This sprung contact lever makes first and breaks last in a 480 V switch, so that its tip takes the arc; 1,800 are needed a year. It rocks by 8 degrees on an 8 mm pin, in a space 9.6 wide between other levers, and from the pin's axis the closed moving contact lies 43 along and 1.5 below, met through an arc-proof tip 10 long and 3.5 thick. Above that point a spring of 8.5 outside diameter, 16.5 long when closed, presses with 28 N from a seat 22 above the axis; a copper bar's face lies 14 above the axis, and a flexible conductor 8.6 wide and 6 thick brings the current and must hardly disturb the contact force.

Current and arc heat call for solid copper, and the lever is small enough to mill from it. It is 9 wide, which leaves 0.3 at each side, and 10 thick. Its back lies 12 above the pin's axis, 2 short of the bar.

The spring would be too short in that gap, so it sits in a notch 12 wide and 6.5 deep right over the tip. Its whole force then reaches the contact. Under the notch 3.5 of copper remain, backed by the brazed tip.

The flexible conductor is brazed into a step 11 long and 6 deep over the pin. It leaves the step 7 beyond the pin's axis and 9 above it. Against the contact's 43, a pull up or down thus has a lever of 7, one along the finger 9 and a slanting one 11.4 at most, so that no more than about a quarter of it reaches the contact. Round the pin the finger deepens to 18, so that almost 2 of copper remain above and below the 8.1 hole.

It stays unplated for brazing.

CAD program (build123d, mm):

```python
"""Arcing finger."""

from collections import namedtuple
from build123d import *

Spring = namedtuple("Spring", "d wire free coils pocket notch")  # and its seats in bar and finger
Seat = namedtuple("Seat", "width depth")
Contact = namedtuple("Contact", "r width wipe pad crown spring")  # of a finger: its pad's radius from the shaft that the moving contact swings on, its fall in degrees, its pad's length and crown
ARCING = Contact(115, 9, 8, 10, 1, Spring(8.5, 1, 28.5, 10.5, Seat(9, 8), Seat(12, 6.5)))  # its 8 degrees move the tip by 6 mm; 14 N as it touches, 28 N closed. It makes and breaks while the main contacts, on the levers beside it, stand 2 apart
PAD_RIM = 2
FINGER_T = 10
FINGER_H = 18
FINGER_BACK, FINGER_BOSS = 12, 7  # from the pivot
PIVOT_R = 158
FINGER_EYE = 8.1
SHUNT_T = 6
SHUNT_LAP = 11


def finger_toe(kind):
    return PIVOT_R - kind.r + max(kind.pad, kind.spring.notch.width) / 2 + PAD_RIM


kind = ARCING

with BuildPart() as finger:
    with BuildSketch():
        with Locations((FINGER_BOSS, FINGER_BACK)):
            Rectangle(FINGER_BOSS + finger_toe(kind), FINGER_T, align=Align.MAX)
            Rectangle(2 * FINGER_BOSS, FINGER_H, align=Align.MAX)
            Rectangle(SHUNT_LAP, SHUNT_T, align=Align.MAX, mode=Mode.SUBTRACT)
        with Locations((kind.r - PIVOT_R, FINGER_BACK)):
            Rectangle(kind.spring.notch.width, 2 * kind.spring.notch.depth, mode=Mode.SUBTRACT)
        Circle(FINGER_EYE / 2, mode=Mode.SUBTRACT)
    extrude(amount=kind.width / 2, both=True)

result = finger.part
```
